A solenoid coil pokes out through the end wall of a grapple's housing, where branches and stones would hit it. Design its shield. Heights are from the top of the floor plate below it, distances outward from the wall.

- The floor plate reaches 150 mm out and is 330 mm wide, with 20 mm corner radii.
- The end wall is 340 mm wide.
- The coil is 44 mm across, centred 37 mm up and 36 mm off the middle. It ends 52 mm out, and must slide off outward until its end is 125 mm out.
- Its plug reaches 93 mm up and is screwed on from above. The lead loops to about 175 mm.
- Ring screws below, up to 141 mm either side of the middle, are tightened from above.
- Rain and mud must not collect inside.
- 150 a year.

The shield has to take knocks yet stay open for a coil change, so it is a U of 8 mm S235 sheet with no lid. It is laser cut and folded twice, with a 12 mm inside radius. The outside radius is then 20 mm, the same as the floor plate's corners.

It is 330 mm wide and 150 mm deep outside. The inner face lies 142 mm from the wall, so the coil slides off its core with 17 mm to spare. At 235 mm high it covers the lead's loop by 60 mm. The open top admits the plug's screw and the keys for the ring screws.

Both lower corners are notched 20 mm high, right through the bends and the full depth of the sides. Water and mud leave there at floor level. The notches also keep the bends clear of the floor plate's corners, while the front face still comes down to the floor over 274 mm.

The coil sets the notches' height. It lies 15 to 59 mm up, so notches of 60 mm or more would leave it wholly bare to branches and stones from both sides. At 20 mm the sides cover all but its lowest 5 mm, and only what is less than 20 mm thick gets in below them.

The part in CadQuery (millimetres):

```python
"""Side box. Shields the valve's coil. Its face lies on z = 0, and y is its height."""

import cadquery as cq

END_WALL_X = 285
BOX_X = 435
BOX_W = 330
BOX_H = 235
BOX_NOTCH = 20  # drains at floor level; the coil lies 15 to 59 up, behind the sides
SHEET_T, SHEET_R = 8, 12  # thickness and inside bend radius

half, deep, outer = BOX_W / 2, BOX_X - END_WALL_X, SHEET_R + SHEET_T

inside = (
    cq.Workplane("XY", origin=(0, 0, SHEET_T))
    .box(BOX_W - 2 * SHEET_T, BOX_H, deep, centered=(True, False, False))
    .edges("|Y and <Z")
    .fillet(SHEET_R)
)

# the notches run right through the bends
notches = (
    cq.Workplane("XY")
    .pushPoints([(-half, 0), (half, 0)])
    .rect(2 * (outer + SHEET_T), 2 * BOX_NOTCH)
    .extrude(deep, both=True)
)

result = (
    cq.Workplane("XY")
    .box(BOX_W, BOX_H, deep, centered=(True, False, False))
    .edges("|Y and <Z")
    .fillet(outer)
    .cut(inside)
    .cut(notches)
)
```
